A robot turns on a hollow gear unit filled with grease, and its cables rise through the middle. This part keeps grease and gears away from the cables. It stands still on the base while a gear and a seal turn round it.

Heights are from its seat in the base:
- The seat is a 92 H7 bore, 5.5 mm deep. The gear unit's flat face closes it from above.
- In the seat's floor lie an O-ring of 63 mm bore and 2 mm cord, and three M4 threads on a 76 mm circle.
- A gear with a 57 mm bore spins at about 1,000 rpm from 40.5 to 124.5 mm.
- A lip seal for a 55 mm shaft sits from 129.5 to 137.5 mm and turns at up to 28 rpm.
- A rubber cap begins at 142.5 mm.
- Two cable bundles, 13.5 and 16 mm thick, lie 23 mm apart and twist 170° each way.

400 a year.

Everything here is round, so the part is turned, from hollow C45 bar to save boring out the middle, and then blackened. Turning marks would carry grease under the seal's lip, and in soft C45 the lip would wear a groove. From 129.5 to 137.5 mm the outside is therefore induction-hardened to at least 45 HRC, then plunge-ground to 55 h11 and Ra 0.2 to 0.8 µm, all before blackening.

The lip seal sets the outside at 55 mm, which also leaves 1 mm all round inside the spinning gear. The two bundles together span 23 + 6.75 + 8 = 38 mm. A 49 mm bore gives them room to twist and leaves a 3 mm wall. The tube ends at 138.5 mm, just past the seal and 4 mm below the cap.

The flange is 5 mm thick in a seat 5.5 deep. It therefore lies 0.5 mm under the gear unit's face and cannot hold that unit off its own seat. For the same reason the three M4 screws are countersunk. They stand outside the O-ring, so their holes open no way for grease to the cables. A 1 mm chamfer on the tube's end takes the edge off the mouth where the cables leave. Outside, it brings the end down only to 53 mm, and a lip for a 55 mm shaft wants 51 mm to start on. The seal is therefore pushed on over a tapered fitting sleeve that covers the chamfer.

CAD program (OpenSCAD, mm):

```openscad
// J1 pipe. Levels are heights from the robot's floor: the seat, from which the brief measures, is at 395.5.

$fn = 192;

eps = 0.01;
PLAY = 0.04;

DRUM_TOP = 405;
PIPE_D = 55;
PIPE_BORE = 49;
PIPE_FLANGE_D = 92;
PIPE_FLANGE_T = 5;
PIPE_SUNK = 0.5;
J1_SEAT = DRUM_TOP - 4;
PIPE_SEAT = J1_SEAT - PIPE_SUNK - PIPE_FLANGE_T;
J1_SEAL_Z = 525;
PIPE_TOP = J1_SEAL_Z + 9;
EDGE = 1;  // chamfer on each edge that stands out

// M4 countersunk screws, ISO 10642
SCREW_SIZE = 4;
SCREW_CLEARANCE = 4.5;
SCREW_SINK = 2.24 * SCREW_SIZE;
SCREW_AT = J1_SEAT - PIPE_SUNK;
SCREW_CIRCLE_D = 76;
SCREW_COUNT = 3;
SCREW_FIRST = 30;

module pipe() {
    flange = (PIPE_FLANGE_D - PLAY) / 2;
    outer = PIPE_D / 2;
    bore = PIPE_BORE / 2;
    rotate_extrude()
        polygon([
            // outside
            [flange - EDGE, PIPE_SEAT],
            [flange, PIPE_SEAT + EDGE],
            [flange, SCREW_AT - EDGE],
            [flange - EDGE, SCREW_AT],
            [outer, SCREW_AT],
            [outer, PIPE_TOP - EDGE],
            [outer - EDGE, PIPE_TOP],
            // bore
            [bore + EDGE, PIPE_TOP],
            [bore, PIPE_TOP - EDGE],
            [bore, PIPE_SEAT + EDGE],
            [bore + EDGE, PIPE_SEAT]
        ]);
}

// A countersunk through hole, with its mouth at z = 0.
module screw_hole() {
    r = SCREW_CLEARANCE / 2;
    sink = SCREW_SINK / 2;
    rotate_extrude()
        polygon([
            [0, -PIPE_FLANGE_T - 0.5],
            [r, -PIPE_FLANGE_T - 0.5],
            [r, r - sink],
            [sink + eps, eps],
            [0, eps]
        ]);
}

difference() {
    pipe();

    // screw holes
    for (k = [0 : SCREW_COUNT - 1])
        rotate([0, 0, SCREW_FIRST + 360 * k / SCREW_COUNT])
            translate([SCREW_CIRCLE_D / 2, 0, SCREW_AT])
                screw_hole();
}
```
